- Carrier for the operator's three hand controls and a lamp on the 45° front slope of a machine's hood. It should be fitted with its controls on the bench.
- Datum: the plate's middle, with y up the slope. Start is at (-37, 25), a lamp at (37, 25), the emergency stop at (-37, -51) and reset at (37, -51) mm.
- All are standard 22 mm units, each held by a nut 27 mm across flats. The stop's collar is 60 mm across, the others' 30 mm.
- The hood is 1.5 mm steel. It has a 40 mm hole behind each control and four 4.5 mm holes at 160 × 166 mm round the datum.
- Room: 211 mm between two wells in the hood, and 250 mm along the slope from eaves to ridge, with the datum 147 mm up.
- Loads: pushes by hand, hardest on the stop.
- The front must show no screw heads.
- 25 a year.

The controls are clamped to this plate alone. Their nuts measure 31 mm over the corners and pass through the hood's 40 mm holes, so the plate can be fitted out on the bench.

It is 2 mm 5052 aluminium, laser cut, drilled and powder coated blue, which marks the control area on the hood. Four M4 studs are pressed into 4 mm holes and take nuts inside the hood, so the front stays free of screws.

At 180 × 186 mm it leaves about 15 mm to the well on each side and 10 mm to the ridge. The studs sit 10 mm in from the edges, and the corners have an 8 mm radius.

The control holes are 22.3 mm, the standard size. The stop's 60 mm collar reaches beyond the 40 mm hole behind it, so a hard push goes through the plate into the hood. Round the smaller collars the plate spans only a 5 mm ring.

The part in OpenSCAD (millimetres):

```openscad
// Control plate.

$fn = 96;

CONTROL_W = 180;
CONTROL_H = 186;
CONTROL_T = 2;
CONTROL_R = 8;
CONTROL_STUDS = [160, 166];
BUTTON_X = 37;
BUTTON_ROWS = [25, -51];

BUTTONS = [for (row = BUTTON_ROWS, side = [-1, 1]) [side * BUTTON_X, row]];

eps = 0.01;

function corners(wide, high) =
    [for (i = [-1, 1], j = [-1, 1]) [i * wide / 2, j * high / 2]];

module holes(d, z0, z1, centres) {
    for (c = centres)
        translate([c[0], c[1], z0 - eps])
            cylinder(d = d, h = z1 - z0 + 2 * eps);
}

module slab(wide, high, radius, z0, z1) {
    translate([0, 0, z0])
        linear_extrude(z1 - z0)
            offset(r = radius)
                square([wide - 2 * radius, high - 2 * radius], center = true);
}

difference() {
    slab(CONTROL_W, CONTROL_H, CONTROL_R, -CONTROL_T, 0);
    holes(22.3, -CONTROL_T, 0, BUTTONS);  // IEC 60947-5-1, 22 mm
    holes(4, -CONTROL_T, 0, corners(CONTROL_STUDS[0], CONTROL_STUDS[1]));
}
```
